Two of these hold a tooling plate level above a base plate. Spring guides and small press cylinders hang from the plate and must meet a nest beside the fixture. Datum: the centre of the lower end.

- Base plate below; tooling plate's underside at 116 mm.
- Each plate is held by two M6 screws at x = ±20 mm and placed by one 5 mm dowel at the centre.
- A cover sheet is screwed to the edge that faces the nest, with M5 at heights of 30 and 86 mm.
- Two cylinders may push at once with 36 N each, up to 121 and 162 mm out along x.
- Both copies must have equal height and square ends.
- 40 a year, two per cell.

Height and squareness matter more than strength. Two cylinders give 36 x (0.121 + 0.162) = 10.2 N m, which is only 255 N on screws 40 mm apart, even if one upright takes it all.

The part is a plain block, 64 x 116 mm, which I laser cut from 20 mm 6061 plate. A laser edge isn't square enough to carry tooling, so the blank is cut 120 mm long and 2 mm is milled off each end. Those two faces alone set the plate's height and level.

The 64 mm width leaves 9 mm of metal outside each M6 hole, and lies along x, where the cylinders pull. The 20 mm thickness holds M6 threads 16 mm deep with 7 mm of metal on either side. Between them a reamed hole takes a 5 mm dowel, pressed in 6 mm. The edge toward the nest has two M5 threads for the cover sheet. The faces are powder coated, with the ends masked so that paint doesn't change the height.

CAD program (build123d, mm):

```python
"""Fixture upright. y is up; the datum, the centre of the lower end, lies at (0, 0, 10)."""

import math
from typing import NamedTuple
from build123d import *

PITCH = {3: 0.5, 4: 0.7, 5: 0.8, 6: 1, 8: 1.25, 10: 1.5, 12: 1.75, 16: 2, 24: 3}
LEAD_IN = 0.8  # chamfer of every seat and spigot
TIGHT = 0.02  # what a dowel is pressed by
SLOT_PLAY = 2  # what the slot that finds a second dowel is longer than wide
CENTRE = [(0, 0)]


class Holes(NamedTuple):
    """Like holes that enter one face. kind: cut (laser or as printed), drill, sink (flat floor), ream, slot (along x), tap or seat (H7, with a lead-in)."""

    kind: str
    face: Plane
    spots: list
    d: float
    depth: float
    through: bool = False
    fine: float = 0  # the pitch, if it isn't coarse


def sin(angle):
    return math.sin(math.radians(angle))


def cos(angle):
    return math.cos(math.radians(angle))


def at_angles(pcd, angles):
    return [(pcd / 2 * cos(a), pcd / 2 * sin(a)) for a in angles]


def dowel_slot(wide):
    with BuildSketch() as slot:
        SlotCenterToCenter(SLOT_PLAY, wide)
    return slot.face()


def drill(*groups):
    """Takes holes out of the piece that is being built. A blind thread has its core drilled three pitches deeper."""
    tools = []
    for h in groups:
        r = h.d / 2
        if h.kind == "seat":
            wall = [(r + LEAD_IN, 0), (r, -LEAD_IN), (r, -h.depth)]
        elif h.kind == "tap" and not h.through:
            pitch = h.fine or PITCH[h.d]
            core, floor = r - pitch / 2, -h.depth - 3 * pitch
            wall = [(r, 0), (r, -h.depth), (core, -h.depth), (core, floor)]
        else:
            wall = [(r, 0), (r, -h.depth)]
        tool = Solid.revolve(Face(Wire.make_polygon([(x, 0, z) for x, z in [(0, 0), *wall, (0, wall[-1][1])]])), 360, Axis.Z)
        tool = Solid.extrude(dowel_slot(h.d), (0, 0, -h.depth)) if h.kind == "slot" else tool
        tools += [tool.moved(h.face.location * Pos(x, y)) for x, y in h.spots]
    if tools:
        add(tools, mode=Mode.SUBTRACT)


def block(x0, x1, y0, y1, z0, z1, mode=Mode.ADD):
    with Locations((x0, y0, z0)):
        Box(x1 - x0, y1 - y0, z1 - z0, align=Align.MIN, mode=mode)


PEG, PEG_IN = 5, 6  # diameter; it stands as far out as it is pressed in
UPRIGHT_H = 116
UPRIGHT_T = 20
UPRIGHT_W = 64
UPRIGHT_PITCH = 40


def upright_ends(high):
    """Both are milled square, since they set the height and level of what they carry."""
    return [Plane((0, y, UPRIGHT_T / 2), (1, 0, 0), (0, way, 0)) for y, way in ((0, -1), (high, 1))]


UPRIGHT_HOLES = [h for end in upright_ends(UPRIGHT_H) for h in (Holes("tap", end, at_angles(UPRIGHT_PITCH, (0, 180)), 6, 16), Holes("ream", end, CENTRE, PEG - TIGHT, PEG_IN))]
FIXTURE_WALL_Z = (30, UPRIGHT_H - 30)
UPRIGHT_HOLES += [Holes("tap", Plane((-UPRIGHT_W / 2, z, UPRIGHT_T / 2), z_dir=(-1, 0, 0)), CENTRE, 5, 12) for z in FIXTURE_WALL_Z]
high = UPRIGHT_H
holes = UPRIGHT_HOLES

with BuildPart() as upright:
    block(-UPRIGHT_W / 2, UPRIGHT_W / 2, 0, high, 0, UPRIGHT_T)
    drill(*holes)

result = upright.part
```
